- Visible control face of an audio mixer; carries the level scales and selector marks.
- Datum: x from the centre line, z from the case's front end.
- Columns: x = −126 to 54, every 36 mm.
- Shafts, 6 mm, in each column at z = 160, 240, 270 and 300. Knob skirts are 16 mm; the z = 300 row has three positions 30° apart.
- Buttons, 10 × 6 mm (10 across), in each column at z = 198 ± 5.25 and ± 15.75.
- Fader levers, 1.2 mm wide and 5 long, travel 65 mm about z = 94, in each column and at x = 106. Their caps are 12.5 mm wide.
- At x = 106: a 13 mm button at z = 269, a 5 mm lamp at z = 300.
- M3 threaded posts: (±149, 46.5), (±149, 328.5). Plain supports: (±72, 135), (±72, 250), (±149, 187).
- Room: x ±156, z 32 to 338.5; both z edges rest on ledges 4 mm deep.
- A hand leans on it with 50 N.
- 3,000 a year.

The face needs many openings and fine marks but no bends, so I laser cut it from 1.2 mm DC01 steel and engrave it on the same machine. Then it is painted.

The outline is 311 × 305.5 mm, which leaves 0.5 mm at every edge. Shaft holes are 8 mm and hide under the 16 mm skirts. Button windows are 11 × 7 mm, 0.5 mm clear all round, with 3.5 mm webs between rows. Fader slots are 73 × 2.5 mm; the lever sweeps 70 mm, so 1.5 mm is free at each end.

Each fader has eleven marks a side, 6.5 mm apart and 0.3 mm deep. They reach 13.5 mm from the slot's centre, so 7.25 mm shows beside the cap. The selector dots lie 11 mm from the shaft, 3 mm outside the skirt.

If 50 N falls on one 25 mm strip between button columns, midway between supports 115 mm apart, it sees about 240 MPa; strips with no support in line may see more. Soft sheet can yield below that, so this must be tested.

The model, in CadQuery:

```python
"""Faceplate, drawn flat: y here is the brief's z; the visible face is at z = 0 and looks toward +z."""

from math import cos, radians, sin
import cadquery as cq

INNER = 156  # half the width between the sides
GAP = 0.5  # between cut edges
PANEL_HALF = INNER - GAP
SHEET = 1.2
M3_CLEAR = 3.4
FRONT_RAIL_Z = (0.5, 32)
REAR_RAIL_Z = (338.5, 353.5)
FACE_Z = (FRONT_RAIL_Z[1] + GAP, REAR_RAIL_Z[0] - GAP)
FACE_SCREWS = [(x, z) for x in (-149, 149) for z in (46.5, 328.5)]
CHANNEL_PITCH, MASTER_X = 36, 106
COLUMNS = [-126 + CHANNEL_PITCH * i for i in range(6)]
INPUT_Z, TREBLE_Z, BASS_Z, PAN_Z = 300, 270, 240, 160
POT_ROWS = (TREBLE_Z, BASS_Z, PAN_Z)
ROTARIES = [(x, z) for z in (INPUT_Z, *POT_ROWS) for x in COLUMNS]
BANK_Z, BUTTON_PITCH = 198, 10.5
BANK_ROWS = [BUTTON_PITCH * (1.5 - i) for i in range(4)]
BUTTONS = [(x, BANK_Z + row) for row in BANK_ROWS for x in COLUMNS]
FADER_Z, FADER_TRAVEL, SLOT_L, SLOT_W = 94, 65, 73, 2.5
FADERS = [(x, FADER_Z) for x in (*COLUMNS, MASTER_X)]
POWER, LAMP = (MASTER_X, 269), (MASTER_X, INPUT_Z)
SHAFT_HOLE, POWER_HOLE, LAMP_HOLE, BUTTON_PLAY = 8, 14, 5.8, 1
TICK_L, TICK_W, TICK_X, MARK_DEPTH, SCALE_STEPS, DOT, DOT_R = 11, 0.6, 8, 0.3, 10, 0.9, 11
SELECTOR_STEP = 30
TICKS = [(x + s * TICK_X, z + FADER_TRAVEL * (i / SCALE_STEPS - 0.5)) for x, z in FADERS for s in (-1, 1) for i in range(SCALE_STEPS + 1)]
DOTS = [(x + DOT_R * sin(radians(a)), INPUT_Z + DOT_R * cos(radians(a))) for x in COLUMNS for a in (-SELECTOR_STEP, 0, SELECTOR_STEP)]
BUTTON_W = 10
BUTTON_H = 6
FACE_HOLES = [(ROTARIES, SHAFT_HOLE), (FACE_SCREWS, M3_CLEAR), ([POWER], POWER_HOLE), ([LAMP], LAMP_HOLE)]
BUTTON_HOLE = (BUTTON_W + BUTTON_PLAY, BUTTON_H + BUTTON_PLAY, 0.6)

part = (
    cq.Workplane("XY")
    .moveTo(0, sum(FACE_Z) / 2)
    .rect(2 * PANEL_HALF, FACE_Z[1] - FACE_Z[0])
    .extrude(-SHEET)
)
for places, d in FACE_HOLES:
    part = part.pushPoints(places).circle(d / 2).cutBlind(-SHEET)

button_hole = (
    cq.Workplane("XY")
    .rect(BUTTON_HOLE[0], BUTTON_HOLE[1])
    .extrude(-SHEET)
    .edges("|Z")
    .fillet(BUTTON_HOLE[2])
    .val()
)
part = part.pushPoints(BUTTONS).eachpoint(lambda loc: button_hole.moved(loc), combine="cut")
part = part.pushPoints(FADERS).slot2D(SLOT_L, SLOT_W, 90).cutBlind(-SHEET)

part = part.pushPoints(TICKS).rect(TICK_L, TICK_W).cutBlind(-MARK_DEPTH)  # fader scales
part = part.pushPoints(DOTS).circle(DOT / 2).cutBlind(-MARK_DEPTH)  # selector positions

result = part
```
